Datum: middle of the pod's underside; x along the arm, z up.
- Job: cover for a small battery pod worn at the wrist. It keeps the cell from rattling and opens for a battery change.
- Pouch cell 30 x 20, top at z = 6.2; it may swell slightly. Its protection circuit, at the +x end, reaches 7.8.
- A foam pad 8 x 16 x 2 lies on the cell at x = -11.
- Base: 44 x 26, corner radius 8, parting at z = 3.5. Lip 41.1 x 23.1. Barbs at x = ±5.5, 4 long, reach y = ±12.1 near z = 4.7: square on -y, 45 degree ramps on +y.
- Inside, the base's wall rises to z = 9.6 on the -y side.
- A flat cable 4.5 x 1.5 leaves at x = -2 on -y, z = 8.2.
- Worn under sleeves, with sweat and knocks.
- 100 a year.

A pouch cell must not be clamped hard, since it swells. So the lid touches only the foam pad. Two ribs, 2 x 14, reach down to z = 7.55 and squeeze the 2 mm foam to 1.35. The cell stays put and still has somewhere to grow.

The base's wall at 9.6 puts the ceiling at 10.1. With a 1.9 roof against thumbs and knocks the crown is at 12, and its edge is rounded to 2 mm so that sleeves slide over.

For 100 a year I print it in resin, crown down, which keeps supports out of the lip's seat. Walls are 1.3 with grooves for the barbs. On the ramp side a 3 mm slot at the parting takes a blade.

The cable leaves high, so its notch runs from the lid's edge up to 9.15, and the lid drops over a cable already in place. A shallow crease along the far edge hides a 0.8 vent through the roof.

CAD program (build123d, mm):

```python
"""Cell lid."""

import math
from build123d import *

CELL_AHEAD = 2
POD_WIDE = 26
POD_HIGH = 12
CELL_POD_LONG = 44
SIDE_ROUND = 8
PARTING = 3.5
SIDE_EDGE = 2
WALL = 1.3
FLOOR = 1.2
ROOF = 1.9
PLAY = 0.15
SIDE = POD_WIDE / 2
SEAM = 0.25
CEILING = POD_HIGH - ROOF
BARB, BARB_LONG, BARB_Z, OVERTRAVEL = 0.4, 4, PARTING + 1.2, 0.2  # the lids' snaps; foam lifts each lid against them, and it can be pressed so much further to latch
SIDE_SNAPS = (-5.5, 5.5)
BLADE_WIDE = 3
BLADE_HIGH = 0.8
CREASE_Y, CREASE_LONG, CREASE_WIDE, VENT_D = 10, 34, 0.8, 0.8  # the crease along the cell lid's far edge, and the vent in it
LINK_WIDE = 4.5
LINK_THICK = 1.5
NOTCH = LINK_WIDE + 0.4
NOTCH_HIGH = LINK_THICK + 0.4
CELL_THICK = 5
CELL_WIRE_Z = 8.2
FOAM, FOAM_LONG, FOAM_WIDE, FOAM_X, FOAM_SQUEEZE = 2, 8, 16, -11, 0.65  # squeezed by a third
BOTTOM = (Align.CENTER, Align.CENTER, Align.MIN)


def wedges(xs, opens, room=0.0):
    """A pod's snaps, each with a 30 degree lead-in: square hooks on one long side, 45 degree ramps on the side that opens. With room, the grooves that take them."""
    root, tip, high, long = SIDE - WALL - PLAY - 0.05, SIDE - WALL + BARB, BARB_Z + 0.1 + room, BARB_LONG + 6 * room
    section = lambda ramp: [(root, BARB_Z - (tip - root) * ramp), (tip + room, BARB_Z + room * ramp), (tip + room, high), (root, high + (tip + room - root) / math.tan(math.radians(30)))]
    return [Solid.extrude(Face(Wire.make_polygon([(x - long / 2, side * y, z) for y, z in section(side == opens)])), (long, 0, 0)) for side in (-1, 1) for x in xs]


def cap(long, corner, edge, snaps, opens):
    """A pod's lid, with the grooves for the barbs."""
    with BuildPart() as part:
        with BuildSketch(Plane.XY.offset(POD_HIGH)):
            RectangleRounded(long, POD_WIDE, corner)
        extrude(amount=PARTING + OVERTRAVEL - POD_HIGH)
        fillet(part.edges().group_by(Axis.Z)[-1], edge)
        chamfer(part.edges().group_by(Axis.Z)[0], SEAM)
        with BuildSketch(Plane.XY.offset(PARTING)):
            RectangleRounded(long - 2 * WALL, POD_WIDE - 2 * WALL, corner - WALL)
        extrude(amount=CEILING - PARTING, mode=Mode.SUBTRACT)
        add(wedges(snaps, opens, 0.1), mode=Mode.SUBTRACT)
    return part.part


def notch(x, y, wide, z0, z1, long=6):
    """A gap in a pod's long wall."""
    return Pos(x, y, z0) * Solid.make_box(wide, long, z1 - z0, Plane((-wide / 2, -long / 2, 0)))


with BuildPart() as part:
    add(cap(CELL_POD_LONG, SIDE_ROUND, SIDE_EDGE, SIDE_SNAPS, 1))
    low = FLOOR + CELL_THICK + FOAM - FOAM_SQUEEZE
    with Locations((FOAM_X, 0, low)):  # two ribs press the foam onto the cell
        with GridLocations(FOAM_LONG / 2, 0, 2, 1):
            Box(2, FOAM_WIDE - 2, CEILING - low, align=BOTTOM)
    add([notch(-CELL_AHEAD, -SIDE, NOTCH, 0, CELL_WIRE_Z + NOTCH_HIGH / 2), notch(0, SIDE, BLADE_WIDE, 0, PARTING + BLADE_HIGH)], mode=Mode.SUBTRACT)
    with BuildSketch(Plane.XY.offset(POD_HIGH)):
        with Locations((0, CREASE_Y)):
            SlotOverall(CREASE_LONG, CREASE_WIDE)
    extrude(amount=-CREASE_WIDE / 2, mode=Mode.SUBTRACT)
    with Locations((0, CREASE_Y - VENT_D / 4, POD_HIGH)):
        Hole(VENT_D / 2, ROOF)

result = part.part
```
